Two hooks at the top of a laboratory pole each carry a blood bag of up to 1 kg. 400 a year.

- The hook starts from a round stainless head, 22 mm across and 15 mm high, on the pole's axis. It enters radially, 6 mm above the head's underside, and may go 3.5 mm deep. The hole will be drilled to suit, and the joint welded.
- The bag must hang at least 60 mm from the pole's axis, and the hook may reach 100 mm.
- The bag's eye is 13 mm wide or more; its rim is up to 5 mm thick.
- Bags swing when the pole is raised and mustn't jump off.
- No sharp end at face height; easy to wipe.

Bent wire is the simplest thing that holds a bag and has no corners to clean. Stainless 304 welds to the head and needs no coating.

The wire's diameter follows from the weld, where the steel is soft. The bag hangs 73 mm from the axis, 62 mm from the head's face. With 4 mm wire, stress is 10 × 62 / 6.28 = 99 MPa. With 3 mm it would be about 234 MPa, above the 205 MPa yield of annealed 304.

The wire runs out straight for 39 mm, dips, and turns up through a bowl of 17 mm radius, in which the eye settles at the lowest point. It then curls back over the bowl and ends in a straight tail of 26 mm.

Between the tail's end and the stem is a mouth of about 6.5 mm. A 5 mm rim passes when it is guided by hand, while a swinging bag stays under the tail. The tail points back towards the pole, and both ends are chamfered by 0.5 mm.

The part in build123d (millimetres):

```python
"""Hook. Y points up; the origin is on the pole's axis, 6 mm above the head's underside."""

import math
from build123d import *

EDGE_BREAK = 0.5
HOOK_WIRE, HOOK_START, HOOK_PATH = 4, 7.5, [(39, -70, 8), (8, 160, 17), (4, 90, 13), (26, 0, 0)]  # straight, then bend and its radius

with BuildPart() as hook:
    with BuildLine() as path:
        at, way = Vector(HOOK_START, 0), Vector(1, 0)
        for straight, angle, radius in HOOK_PATH:
            at = Line(at, at + way * straight) @ 1
            if angle:
                centre = at + way.rotate(Axis.Z, math.copysign(90, angle)) * radius
                middle, end = (centre + (at - centre).rotate(Axis.Z, angle * k) for k in (0.5, 1))
                ThreePointArc(at, middle, end)
                at, way = end, way.rotate(Axis.Z, angle)
    with BuildSketch(Plane.YZ.offset(HOOK_START)):
        Circle(HOOK_WIRE / 2)
    sweep(path=path.line)
    chamfer([f.edge() for f in hook.faces().filter_by(GeomType.PLANE)], EDGE_BREAK)

result = hook.part
```
